Each of two lift arms on a dredging head is built of two side plates on a 20 mm core. Design the side plate; one shape should serve all four places, 160 a year.

From the pivot, head level, in mm forward and down:
- Pivot: a bush 25 outside. The arm turns in a 48 gap, less 3 a side for the bush's flange.
- Cylinder pin: 20 diameter, 357 forward, 23 up.
- Hood roof, to which the arm is welded: 5 thick, outside from (218, 141) to (518, 74). It may be slotted. At the rear corner it bends down, at 20 outside radius, into an upright back wall, to which the arm is welded too.
- Auger under the roof: axis (393, 240), radius 115.
- Motor crossing the right arm from above: axis (300, 48), radius 50. To tighten the chain it slides up to 6 straight away from the auger.
- Track lugs with the head lowest: radius 144 about a point 18 behind and 200 down. Tightening the track moves that point up to 10 forward.

With the head stuck, each cylinder pulls its arm rearward with 12.3 kN.

The motor and the auger leave a narrow way between them, and that neck decides the plate. I cut a hollow of 58 mm radius for the motor, and let the lower edge pass through the roof as a keel, rounded at 125 mm about the auger's axis. That clears the flights by 10 mm and leaves the neck 34 mm deep. Ending at the roof would make it shallower.

With two 10 mm cheeks and the core, the arm is 40 mm wide. The pull acts 135 mm from the neck: 12,300 × 135 / (40 × 34² / 6) = 215 MPa in bending, against 355 for S355.

The plate is laser cut. The pin's hole has 15 mm of steel round it, and the pivot's 13.5. Behind the hood the underside is hollowed at 160 mm, about 21 clear of the lugs, and still 16 when the track has been tightened by 10. The front end thins out along the roof. Outer edges are broken by hand. The pin's hole and the pivot's, which holds a pressed bush, are both cut undersize and reamed after welding.

CAD program (CadQuery, mm):

```python
"""Arm cheek: the arm's side plate, with the head level. The pivot is the origin; x runs rearward and y up, so forward and down are negative."""

from itertools import pairwise
from math import asin, atan2, cos, degrees, dist, radians, sin, tan
import cadquery as cq

EDGE_BREAK = 0.4  # on cut edges that a hand meets


def polar(r, angle, centre=(0, 0)):
    return (centre[0] + r * cos(radians(angle)), centre[1] + r * sin(radians(angle)))


def heading(a, b):
    return degrees(atan2(b[1] - a[1], b[0] - a[0]))


PIN_D = 20
AUGER = (-393, -240)
HOOD_R = 175
HOOD_CENTRE = (-393, -196)
HOOD_BEND = 20
ROOF_SLOPE = 12.5
HOOD_BACK = HOOD_CENTRE[0] + HOOD_R
ROOF_CORNER = -141
SCREEN_R = 125
ROD_PIN = (-357, 23)
MOTOR_HOLLOW = (-301, -43, -58)
LUG_R = 25
HEEL_R = 26
CHEEK_T = 10
ARM_TIP, ARM_ROOT, TIP_T, TIP_BLEND = -514, -174, 3, 20
KEEL_ENDS = (-420, -255)
KEEL_KNEE = (-290, -125, 20)
ARM_HOLLOW = (9, -199, -160)
BUSH_D = 25


def roof(u, below=0):
    """Height of the roof's outside at u, or of a line that far under it."""
    return ROOF_CORNER + (HOOD_BACK - u) * tan(radians(ROOF_SLOPE)) - below / cos(radians(ROOF_SLOPE))


def under_roof(u, below):
    """The point that lies so far below the roof's outside at u, square to it."""
    return polar(below, -90 - ROOF_SLOPE, (u, roof(u)))


BEND_CENTRE = (HOOD_BACK - HOOD_BEND, roof(HOOD_BACK - HOOD_BEND, HOOD_BEND))


def tangents(circles):
    """Headings of the straight runs of a band that goes anticlockwise round circles (x, y, r); r < 0 is a hollow."""
    return [heading(a, b) - degrees(asin((b[2] - a[2]) / dist(a[:2], b[:2]))) for a, b in pairwise([*circles, circles[0]])]


def band(circles):
    """The closed outline of a band round the circles, the first of which is a sharp corner (r = 0)."""
    ways = tangents(circles)
    outline = cq.Workplane("XY").moveTo(*circles[0][:2])
    for (x, y, r), come, go in zip(circles[1:], ways, ways[1:]):
        outline = outline.lineTo(*polar(r, come - 90, (x, y)))
        if r:
            sweep = (go - come) % 360 if r > 0 else -((come - go) % 360)
            outline = outline.threePointArc(polar(r, come - 90 + sweep / 2, (x, y)), polar(r, go - 90, (x, y)))
    return outline.close()


KEEL_PROUD = (roof(AUGER[0]) - AUGER[1]) * cos(radians(ROOF_SLOPE)) - SCREEN_R
KEEL = [(*under_roof(KEEL_ENDS[0], 0), 0), (*under_roof(KEEL_ENDS[0], KEEL_PROUD), 0), (*AUGER, -SCREEN_R), KEEL_KNEE,
        (*under_roof(KEEL_ENDS[1], KEEL_PROUD), 0), (*under_roof(KEEL_ENDS[1], 0), 0)]
ARM = [(ARM_TIP, roof(ARM_TIP), 0), *KEEL, (*BEND_CENTRE, -HOOD_BEND), (HOOD_BACK, ARM_ROOT, 0), ARM_HOLLOW, (0, 0, HEEL_R), MOTOR_HOLLOW,
       (*ROD_PIN, LUG_R), (*under_roof(ARM_TIP + 2, -TIP_T - TIP_BLEND), -TIP_BLEND), (*under_roof(ARM_TIP, -TIP_T), 0)]

result = (
    band(ARM)
    .extrude(CHEEK_T)
    .faces("|Z")
    .edges()
    .chamfer(EDGE_BREAK)
    .copyWorkplane(cq.Workplane("XY", origin=(0, 0, CHEEK_T)))
    .pushPoints([(0, 0)])
    .hole(BUSH_D)
    .pushPoints([ROD_PIN])
    .hole(PIN_D)
)
```
